- In a quadcopter's clamp, this piece stops any of four arms from swinging about its single screw when its motor is struck.
- Datum: the craft's centre, on the lower clamp plate. y runs to the tail.
- It lies between two plates held apart by arms 5 mm thick. The plates must pinch the arms, not this piece.
- The arm roots have round seats of 3.53 mm radius, centred at (0, 17) and (0, -17).
- An M3 screw passes up through each of those centres and draws the plates together.
- A battery strap, 15 mm wide and up to 2 mm thick, crosses on the lower plate at y = 0.
- Struts stand either side, with faces at x = 2.1 and -2.1 at the middle.
- Load: a 50 N knock at a motor puts up to 310 N sideways on one boss.
- 1,000 a year, outdoors.

A small boss with a screw through it takes 310 N in a sudden blow. Laminate could split between its layers there, so this is 7075-T6 aluminium, milled from plate and anodised.

Each boss has a radius of 3.5 mm, 0.03 mm less than the arms' seats, so an arm meets it almost at once. With a 3.1 mm hole the wall is 1.95 mm. The load bears on the screw over 3 x 4.7 mm, or 22 MPa.

The thickness is 4.7 mm, within 0.05 mm either way. If it were thicker than the arms, the screws would clamp this piece and leave the arms loose. A margin of 0.05 mm under 5 mm is too small: 5 mm laminate sheet can vary by 0.2 mm, and between 4.8 mm arms a piece of 4.95 mm would stand 0.15 mm proud and take the clamp. At its thickest, 4.75 mm, this one still lies 0.05 mm under such arms.

A waist 3.6 mm wide joins the bosses and clears each strut by 0.3 mm. Fillets of 1.8 mm ease the step into the bosses. The underside is cut away over 17 x 2.2 mm for the strap, which leaves a bridge 2.5 mm thick. Small countersinks at both ends of each hole guide the screws in.

The part in build123d (millimetres):

```python
"""Arm limiter. The four roots close round its two bosses, which stop an arm that a blow swings about its screw."""

from build123d import *

ARM_T = 5
EDGE_BREAK = 0.3
M3_CLOSE = 3.1
M3_MOUTH = 3.4
KEY_Y = 17  # the limiter's two screws
KEY_HOLES = [(0, -KEY_Y), (0, KEY_Y)]
KEY_BOSS_R, KEY_WAIST, KEY_FILLET = 3.5, 3.6, 1.8
KEY_T = ARM_T - 0.3  # within 0.05; under the thinnest arms, 4.8, so that its two screws close the plates on their roots
STRAP_WAY, STRAP_WAY_H = 17, 2.2  # passage for a 15 mm battery strap
ON_BASE = (Align.CENTER, Align.CENTER, Align.MIN)
UPSIDE_DOWN = Rot(180, 0, 0)


def limiter_outline():
    with BuildSketch(mode=Mode.PRIVATE) as sketch:
        Rectangle(KEY_WAIST, 2 * KEY_Y)
        with Locations(*KEY_HOLES):
            Circle(KEY_BOSS_R)
        fillet([v for v in sketch.vertices() if abs(abs(v.X) - KEY_WAIST / 2) < 1e-6], KEY_FILLET)
    return sketch.face()


with BuildPart() as limiter:
    extrude(limiter_outline(), KEY_T)
    chamfer(limiter.faces().sort_by(Axis.Z)[-1].edges(), EDGE_BREAK)
    Box(2 * KEY_BOSS_R, STRAP_WAY, STRAP_WAY_H, align=ON_BASE, mode=Mode.SUBTRACT)
    with Locations(*[Pos(x, y) * end for x, y in KEY_HOLES for end in (UPSIDE_DOWN, Pos(0, 0, KEY_T))]):
        CounterSinkHole(M3_CLOSE / 2, M3_MOUTH / 2, KEY_T, 90)

result = limiter.part
```
